The lower electrode block of a welding gun is live at 12 V and must not touch the aluminium frame it is bolted to. This part lies between them. Datum: the centre of the frame's end face.
- Frame's face: 98 mm high, made of two 25 mm plates with a 36 mm gap.
- Slot across the face at mid-height: 34.2 mm high, 11 mm deep, with R3.5 corners at the bottom.
- Block: a key 29.8 mm high and 7 mm deep that enters the slot, with 0.8 mm bevels along the upper and lower edges of its end.
- Four bolts in 13.5 mm insulating sleeves, 68 mm apart in height and 61 mm across; the block must be able to shift sideways by 0.5 mm.
- Load: the block pushes down on its key with 11 kN at each weld, from an electrode 66 mm ahead of the frame's face.
- Splashed with water and spatter. 20 a year.

The key is where the force and the insulation meet. Slot and key leave 2.2 mm on each side, so I wrap the key in a channel with 2 mm walls. The part is one piece, a 2 mm plate with the channel standing on it, so there is no joint for current to creep through.

The lower wall is squeezed between the block's key and two 25 mm plates, over at least 4.2 mm of depth. That is 11,000 / 210 = 52 MPa without any help from bolt friction, which phenolic laminate can carry in compression. The 66 mm lever adds only about 10 MPa at the plate's lower edge. The channel goes 7.2 mm into the slot and stops short of its rounded corners.

The plate is 100 x 88, 1 mm proud of the frame all round, so that dirt has further to bridge. Holes of 14.5 mm let the sleeves shift. It is milled from laminate plate.

The part in CadQuery (millimetres):

```python
"""Nose insulator. Keeps the live lower block and its key off the frame; z = 0 lies on the block, x runs up the nose"""

import cadquery as cq

PLATE, GAP = 25, 36
HALF, EDGE_Y = GAP / 2 + PLATE, (GAP + PLATE) / 2
THROAT_LOW = 220
NOSE_LOW = 122
KEY_W = 30
KEY_H = 7
KEY_PLAY = 0.2
INSULATOR, INSULATOR_PROUD = 2, 1  # between the nose and the lower block
NOSE_BOLT_PITCH = 68
POST_HOLE = 14.5

RISING = (True, True, False)

height, width = THROAT_LOW - NOSE_LOW + 2 * INSULATOR_PROUD, 2 * (HALF + INSULATOR_PROUD)
plate = (
    cq.Workplane("XY")
    .box(height, width, INSULATOR, centered=RISING)
    .edges("|Z")
    .fillet(2)
    .faces(">Z")
    .workplane()
    .rarray(NOSE_BOLT_PITCH, 2 * EDGE_Y, 2, 2)
    .hole(POST_HOLE)
)
cover = cq.Workplane("XY").box(KEY_W + 2 * INSULATOR, width, KEY_H + INSULATOR + KEY_PLAY, centered=RISING)
key = cq.Workplane("XY").box(KEY_W, width, KEY_H + KEY_PLAY, centered=RISING)

result = plate.union(cover).cut(key)
```
